This housing carries a robot's shoulder joint and its gears in oil. Origin on the shoulder axis at the arm's mounting face: x rearward, y up, z into the housing.

- **Below:** a deck at y = −196.5, with six M10 screws from underneath at (x, z) = (−16, 135), (−55, 127), (−16, 23), (−55, 30), (65, 23), (55, 95), and 8 mm dowels at (25, 23) and (−45, 80).
- **Arm side:** a bearing carrier with a 266 mm register at z = 40 and twelve M8 on 282 mm. Behind it turns a 253 mm gear, up to z = 89.
- **Shaft bearings:** 55 × 17 mm at (102.5, −99), z = 96 to 113; 35 × 11 mm at (166.4, −106.8), z = 102 to 113.
- **Motor:** at (189, −144), seat at z = 84, 80 mm spigot, four M6 on 100 mm.
- **Far side:** a gear cover at z = 115.

The end stop gives 5,100 N m. The whole robot, 300 kg, is lifted by this part. 1,500 a year.

Gear centres have to hold while 5,100 N m passes from the carrier to the deck, so I choose a stiff drum in sand-cast iron. The big gear needs a room of 131 mm radius and the drum is 160 mm outside. That leaves a 29 mm rim, which also gives the carrier's twelve screws solid metal.

The wall between the big gear and the smaller ones holds both shaft bearings. It is 13 mm thick under the cover, and 10 mm beyond it. Four 7 mm holes let oil pass between the two rooms.

The foot spreads from z = 7 to 156 mm, wider than the drum, because the deck's screws lie on both sides of it. A rib stiffens the part that projects.

A lifting eye with a 40 mm hole stands at the upper rear, 22 mm thick across the mould's parting. Milling from three sides reaches all seats: cover side, arm side and sole.

The part in build123d (millimetres):

```python
"""Shoulder housing."""

from collections import namedtuple
from math import acos, atan2, copysign, cos, degrees, dist, hypot, pi, radians, sin, tan
from build123d import *

Gear = namedtuple("Gear", "module teeth start end shift", defaults=[0])
Key = namedtuple("Key", "width length middle shaft run_out", defaults=[0])  # DIN 6885 A; run_out: the seat is open toward that end
Turned = namedtuple("Turned", "outside inside gear key", defaults=[(), None, None])  # steps (diameter or (from, to), start, end, FIT)
Cut = namedtuple("Cut", "kind side at top floor d pitch", defaults=[0, 0])  # side: where the tool comes from; at: along the other two axes
Bearing = namedtuple("Bearing", "name bore outside width")
FIT = True  # a seat that is finished to its fit, and ground on shafts and gears


def polar(radius, angle, centre=(0, 0)):
    return centre[0] + radius * cos(radians(angle)), centre[1] + radius * sin(radians(angle))


def heading(a, b):
    return degrees(atan2(b[1] - a[1], b[0] - a[0]))


def ring_of(d, count, start=0, centre=(0, 0)):
    return [polar(d / 2, start + 360 * k / count, centre) for k in range(count)]


def corners(x0, x1, y0, y1, r):
    """The plan of a rectangle with round corners."""
    return [(x1 - r, y1 - r, r), (x0 + r, y1 - r, r), (x0 + r, y0 + r, r), (x1 - r, y0 + r, r)]


def square(centre, side, r):
    return corners(centre[0] - side / 2, centre[0] + side / 2, centre[1] - side / 2, centre[1] + side / 2, r)


def grown(plan, by):
    return [(x, y, r + by) for x, y, r in plan]


def centres(a, b):
    """Centre distance of two gears whose shifts cancel."""
    return a.gear.module * (a.gear.teeth + b.gear.teeth) / 2


def apex(a, from_a, b, from_b):
    """The point at these distances from a and b, to the left of the line from a to b."""
    span = dist(a, b)
    return polar(from_a, heading(a, b) + degrees(acos((from_a**2 + span**2 - from_b**2) / (2 * from_a * span))), a)


def sunk_holes(side, at, cast, floor, d):
    """Holes drilled in a jig before milling, with a mouth that sinks the fixture's screws below the finished face."""
    return [Cut("jig", side, at, cast, floor, d), Cut("jig", side, at, cast, cast + copysign(7.5, floor - cast), 16 if d > 6 else 14)]


def gauge_hole(side, at, skin):
    """One of the two holes, on either side of a joint, that are in line at its zero; a bridge gauge in them sets the turn count"""
    return Cut("jig dowel", side, [at], skin + int(side[0] + "1"), skin - int(side[0] + "3"), 3)


def carrier_screws(pinion_angle):
    """The ring of screws in a bearing carrier's rim; the pinion lies between two of them."""
    return ring_of(282, 12, pinion_angle + 15)


SHOULDER_AHEAD, SHOULDER_HIGH = 150, 486.5
CENTRE = [(0, 0)]
DRAFT, LEAD_IN = 1.5, 0.5
SAND_STOCK = 3
PRESS = 0.03  # a shaft is this much over the bore that it is pressed into
SNUG = 0.02  # a lighter press, for small or thin hubs and for rings that must stay put
SEAT = 0.01  # a shaft is this much over the bore of its bearing, k5; most outer rings are a push fit, H7
END_FLOAT = 0.3  # of a shaft whose two ball bearings lie between shoulders without a shim
DRILL_POINT, JIG_POINT, COLLAR_MILL = 140, 118, 20
PITCH = {2.5: 0.45, 3: 0.5, 4: 0.7, 5: 0.8, 6: 1, 8: 1.25, 10: 1.5}
B6202 = Bearing("6202", 15, 35, 11)
B30202, B32004, B32006 = Bearing("30202", 15, 35, 11.75), Bearing("32004", 20, 42, 15), Bearing("32006", 30, 55, 17)
CAGE_ROOM, CAGE_NECK = {B30202: 2, B32004: 3, B32006: 3}, 35  # DIN 5418: the room that a cage needs beyond its cup's back, and the largest shoulder at the small end of a 32006
DRUM_FACE = 40
GEAR_WALL = 115
TOP_BEARINGS = 166
LOW_BEARINGS = GEAR_WALL - 2
DRUM_REGISTER = 266
WHEEL_ROOM = [(0, 0, 131)]
PINION_2_ANGLE = -44
MAIN_WHEEL = Turned([(115, 48, 54, FIT), (162, 54, 57), (253, 57, 89)], [(80, 48, 71), (215, 71, 89)], Gear(2.5, 100, 57, 89, -0.4))
PINION_SHIM = 1
HUB_PROUD = 1
SECOND_HUB_END = TOP_BEARINGS - PINION_SHIM
MAIN_PINION = Turned([(42, 56, 96 - CAGE_ROOM[B32006]), (CAGE_NECK, 96 - CAGE_ROOM[B32006], 96), (30 + SEAT, 96, LOW_BEARINGS, FIT), (28 + PRESS, LOW_BEARINGS, SECOND_HUB_END - HUB_PROUD, FIT), (20 + SEAT, SECOND_HUB_END - HUB_PROUD, 180, FIT)], (), Gear(2.5, 14, 56, 96, 0.4), Key(8, 40, 139, 28))
SECOND_WHEEL = Turned([(40, 0, 5), (110, 5, 29), (40, 29, 52)], [(28, 0, 52, FIT)], Gear(1.25, 86, 5, 29), MAIN_PINION.key)
LAY_SHAFT = Turned([(15 + SEAT, -10, 0, FIT), (17 + PRESS, 0, 21, FIT), (23.75, 21, 51), (18, 51, 53 - END_FLOAT), (15 + SEAT, 53 - END_FLOAT, 63, FIT)], (), Gear(1.25, 17, 21, 51), Key(5, 14, 13, 17))
FIRST_WHEEL = Turned([(70, 5, 21)], [(17, 5, 21, FIT)], Gear(1, 68, 5, 21), LAY_SHAFT.key)
MOTOR_PINION = Turned([(12 + SNUG, -20, 0, FIT), (16, 0, 3), (21, 3, 21)], (), Gear(1, 19, 3, 21), Key(4, 14, -10, 12))
Motor = namedtuple("Motor", "name flange plate spigot circle screw shaft")  # flange's side and thickness, pitch circle, shaft's length
MAIN_MOTOR = Motor("Main motor", 96, 12, 80, 100, 6, 30)
DECK_TOP = 290
FOOT_SCREWS = [(166, 60), (205, 52), (166, -52), (205, -45), (85, -52), (95, 20)]  # through frame and deck into the shoulder housing
FOOT_DOWELS = [(125, -52), (195, 5)]
HUB_2_ASIDE = -75  # the hub's face, from the robot's middle plane
DRUM_PLAN = [(0, 0, 160), (-128, -135, 30), (-65, -175, 25), (70, -175, 25)]
EYE_PLAN, EYE, EYE_HOLE = [(155, 116, 36), (60, 136, 20), (130, -10, 20), (198, 21, -40)], (155, 116), 40
COVER_PLAN = [(3, 2, 88), (-9, -128, -14), (27, -164, 22), (222, -166, 20), (186, -100, 56)]
SHOULDER_PARTING = 90
SHOULDER_SIDE = 112
MOTOR_2_PAD = 84
SOLE = DECK_TOP - SHOULDER_HIGH
MOTOR_2, PINION_2 = (189, -144), polar(centres(MAIN_WHEEL, MAIN_PINION), PINION_2_ANGLE)
LAY_2 = apex(PINION_2, centres(SECOND_WHEEL, LAY_SHAFT), MOTOR_2, centres(FIRST_WHEEL, MOTOR_PINION))
COVER_SCREWS = [(-43, 58), (55, 56), (127, -5), (200, -67), (224, -168), (103, -170), (21, -113), (-49, -46), (25, -167)]
COVER_DOWELS = [(230, -128), (-73, 8)]
SHOULDER_OIL_WAYS = [(5, 65), (-45, -10), (40, -90), (100, -20)]
LEVEL_PLUG, LEVEL_SEAT = (170, -45), SHOULDER_PARTING + 1.5  # axis 2 is filled here until it runs over, which covers its output mesh; the plug in the cover drains it
SHOULDER_HOLES = [gauge_hole("-X", (0, 48), -159.3)]
SHOULDER_JIG = sunk_holes("+Z", SHOULDER_OIL_WAYS, GEAR_WALL + SAND_STOCK, 100, 7)
SHOULDER_CUTS = [
    Cut("pocket", "+Z", grown(COVER_PLAN, 3), GEAR_WALL + SAND_STOCK, GEAR_WALL),
    Cut("seat", "+Z", [PINION_2], GEAR_WALL, 96, B32006.outside),
    Cut("recess", "+Z", [PINION_2], 96, 53, 48),
    Cut("seat", "+Z", [LAY_2], GEAR_WALL, 102, B6202.outside),
    Cut("recess", "+Z", [LAY_2], 102, 101, 28),
    Cut("dowel", "+Z", COVER_DOWELS, GEAR_WALL, GEAR_WALL - 10, 8),
    Cut("tap", "+Z", COVER_SCREWS, GEAR_WALL, GEAR_WALL - 15, 8),
    Cut("recess", "-Z", CENTRE, DRUM_FACE - SAND_STOCK, DRUM_FACE, 300),
    Cut("seat", "-Z", CENTRE, DRUM_FACE, 49, DRUM_REGISTER),
    Cut("pocket", "-Z", square(MOTOR_2, 102, 14), MOTOR_2_PAD - SAND_STOCK, MOTOR_2_PAD),
    Cut("seat", "-Z", [MOTOR_2], MOTOR_2_PAD, MOTOR_2_PAD + 4, MAIN_MOTOR.spigot),
    Cut("hole", "-Z", [MOTOR_2], MOTOR_2_PAD + 4, GEAR_WALL + 1, 25),
    Cut("tap", "-Z", carrier_screws(PINION_2_ANGLE), DRUM_FACE, DRUM_FACE + 19, 8),
    Cut("tap", "-Z", ring_of(MAIN_MOTOR.circle, 4, 45, MOTOR_2), MOTOR_2_PAD, MOTOR_2_PAD + 10, 6),
    Cut("spot", "-Z", [LEVEL_PLUG], SHOULDER_PARTING - 1, LEVEL_SEAT, 19),
    Cut("hole", "-Z", [LEVEL_PLUG], LEVEL_SEAT, GEAR_WALL + 1, 9),
    Cut("tap", "-Z", [LEVEL_PLUG], LEVEL_SEAT, LEVEL_SEAT + 11, 10, 1),
    Cut("face", "-Y", None, SOLE - 4, SOLE),
    Cut("dowel", "-Y", [(SHOULDER_AHEAD - x, y - HUB_2_ASIDE) for x, y in FOOT_DOWELS], SOLE, SOLE + 11, 8),
    Cut("tap", "-Y", [(SHOULDER_AHEAD - x, y - HUB_2_ASIDE) for x, y in FOOT_SCREWS], SOLE, SOLE + 20, 10),
]


def arcs_of(plan, inset=0.0, least=1.0):
    """The corners of a plan, moved inward: centre, signed radius, and the directions of the outward normal before and after."""
    normals = [atan2(b[1] - a[1], b[0] - a[0]) - acos((a[2] - b[2]) / dist(a[:2], b[:2])) for a, b in zip(plan, plan[1:] + plan[:1])]
    for (x, y, r), before, after in zip(plan, normals[-1:] + normals[:-1], normals):
        sweep = (after - before) % (2 * pi) if r > 0 else -((before - after) % (2 * pi))
        radius = max(r - inset, least) if r > 0 else r - inset
        yield polar((r - inset - radius) / cos(sweep / 2), degrees(before + sweep / 2), (x, y)), radius, degrees(before), degrees(before + sweep)


def outline(plan, z=0.0, inset=0.0, least=1.0):
    if len(plan) == 1:
        return Wire.make_circle(plan[0][2] - inset, Plane((*plan[0][:2], z)))
    bends = [[(*polar(r, angle, centre), z) for angle in (a, (a + b) / 2, b)] for centre, r, a, b in arcs_of(plan, inset, least)]
    return Wire([edge for bend, following in zip(bends, bends[1:] + bends[:1]) for edge in (Edge.make_three_point_arc(*bend), Edge.make_line(bend[2], following[0]))])


def prism(plan, start, end, inset=0.0):
    return Solid.extrude(Face(outline(plan, start, inset)), (0, 0, end - start))


def lofted(first, last, edge):
    """A body between two level outlines, with its last edge rounded."""
    body = Solid.make_loft([first, last], ruled=True)
    level = last.center().Z
    return body.fillet(edge, body.edges().filter_by_position(Axis.Z, level - 0.01, level + 0.01)) if edge else body


def block(plan, start, end, edge=0.0, inset=0.0, draft=DRAFT):
    """A plan drawn out from one level to another, narrowing by the draft."""
    taper = abs(end - start) * tan(radians(draft))
    return lofted(outline(plan, start, inset, edge + 1.5 + taper), outline(plan, end, inset + taper, edge + 1.5), edge)


def bosses(points, d, root, tip, edge=1.5, draft=2):
    """Round cast bosses, d across at their tips."""
    return [block([(x, y, d / 2 + abs(tip - root) * tan(radians(draft)))], root, tip, edge, draft=draft) for x, y in points]


def lugs(points, d, root, tip, plan, draft=2):
    """Bosses in a cored room; those near the wall are joined to it."""
    r, wall = d / 2 + abs(tip - root) * tan(radians(draft)), outline(plan)
    reaches = [(x, y, *wall.distance_to_with_closest_points((x, y, 0))[:2]) for x, y in points]
    return [block([(x, y, r)] + [(foot.X, foot.Y, r)] * (gap < r + 16), root, tip, draft=draft) for x, y, gap, foot in reaches]


def cored(skin, *rooms):
    with BuildPart() as casting:
        add(skin)
        add(rooms, mode=Mode.SUBTRACT)
    return casting.part


def revolved(profile):
    return Solid.revolve(Face(Wire.make_polygon([(r, 0, z) for r, z in profile])), 360, Axis.Z)


def spot_in(side, point, level):
    """A point of a cut in the piece's coordinates."""
    k = "XYZ".index(side[1])
    return Vector(*point[:k], level, *point[k:2])


def toward(side):
    return spot_in(side, (0, 0), int(side[0] + "1"))


def drilling(cut):
    """Diameter and full depth of the hole that is drilled for a cut."""
    depth = abs(cut.top - cut.floor)
    if cut.kind == "tap":
        pitch = cut.pitch or PITCH[cut.d]
        return round(cut.d - pitch + 0.01, 1), depth + 2.5 * pitch
    return (round(cut.d - 0.2, 1), depth + 1) if cut.kind == "dowel" else (cut.d, depth)


def machining(cut):
    """What one cut takes away."""
    depth, up, r = abs(cut.top - cut.floor), toward(cut.side), cut.d / 2
    if cut.kind == "face":
        return [Solid.make_cylinder(1000, 60, Plane(spot_in(cut.side, (0, 0), cut.floor), z_dir=up))]
    if cut.kind == "pocket":
        return [{"X": Plane.YZ, "Z": Plane.XY}[cut.side[1]] * prism(cut.at, cut.floor, cut.top + copysign(0.5, cut.top - cut.floor))]
    if cut.kind == "collar":
        return [Pos(*point) * revolved([(r, cut.top), (r + COLLAR_MILL, cut.top), (r + COLLAR_MILL, cut.floor), (r, cut.floor)]) for point in cut.at]
    if cut.kind in ("recess", "spot"):
        profile = [(r, 15), (r, -depth), (0, -depth)]
    elif cut.kind == "seat":
        profile = [(r + LEAD_IN, 0), (r, -LEAD_IN), (r, -depth), (0, -depth)]
    else:
        drill, deep = drilling(cut)
        mouth = {"hole": [(r, 0)], "jig": [(r, 0)], "jig dowel": [(r, 0)], "sink": [(2 * r, 0), (r, -r)]}.get(cut.kind, [(r, 0), (r, -depth), (drill / 2, -depth)])
        profile = mouth + [(drill / 2, -deep), (0, -deep - drill / 2 / tan(radians(JIG_POINT if "jig" in cut.kind else DRILL_POINT) / 2))]
    tool = revolved([(0, profile[0][1]), *profile])
    return [Plane(spot_in(cut.side, point, cut.top), z_dir=up) * tool for point in cut.at]


def shoulder_skin():
    parting, drum = SHOULDER_PARTING, DRUM_FACE - SAND_STOCK
    with BuildPart() as skin:
        add([block(DRUM_PLAN, parting, SHOULDER_SIDE, 20), block(DRUM_PLAN, parting, drum, 5, draft=1)])
        add([block(EYE_PLAN, parting, parting + 13, 4, draft=3), block(EYE_PLAN, parting, parting - 9, 4, draft=3)])
        add(block(COVER_PLAN, parting, GEAR_WALL + SAND_STOCK, inset=-1.5))
        add(block(square(MOTOR_2, 98, 14), parting, MOTOR_2_PAD - SAND_STOCK))
        add(bosses([PINION_2], 62, parting, drum + 8, 4, 1))
        add(block(corners(-88, -2, SOLE - 3.5, SOLE + 34, 8), parting, 142, 5, draft=1))  # the foot
        add(block(corners(-87, -3, SOLE - 3.5, SOLE + 24, 7), parting, 156, 2, draft=1))  # and its toe
        add(block([(-17, SOLE + 20, 6), (-17, SOLE + 35, 6)], parting, 146, 3, draft=1))  # a rib over both
        add(block(corners(-88, 88, SOLE - 3.5, SOLE + 30, 8), parting, 7, 5, draft=1))
        add(block([(-35, -134, 36)], SHOULDER_SIDE - 4, SHOULDER_SIDE + 3, 2, draft=20))
        add(bosses([EYE], EYE_HOLE, parting + 14, parting, 0, 5) + bosses([EYE], EYE_HOLE, parting - 10, parting, 0, 5), mode=Mode.SUBTRACT)
    return skin.part


def shoulder_room():
    wall = SHOULDER_SIDE - 10
    with BuildPart() as room:
        add(block(WHEEL_ROOM, DRUM_FACE - SAND_STOCK, wall, 5, draft=1))
        add(bosses([PINION_2], 70, wall, 92) + lugs([p for p in COVER_SCREWS + COVER_DOWELS if hypot(*p) < 135], 20, wall, 92, WHEEL_ROOM), mode=Mode.SUBTRACT)
    return room.part


blank = cored(shoulder_skin(), shoulder_room())
cuts = SHOULDER_JIG + SHOULDER_CUTS + SHOULDER_HOLES

with BuildPart() as piece:
    add(blank)
    add([tool for cut in cuts for tool in machining(cut)], mode=Mode.SUBTRACT)

result = piece.part
```
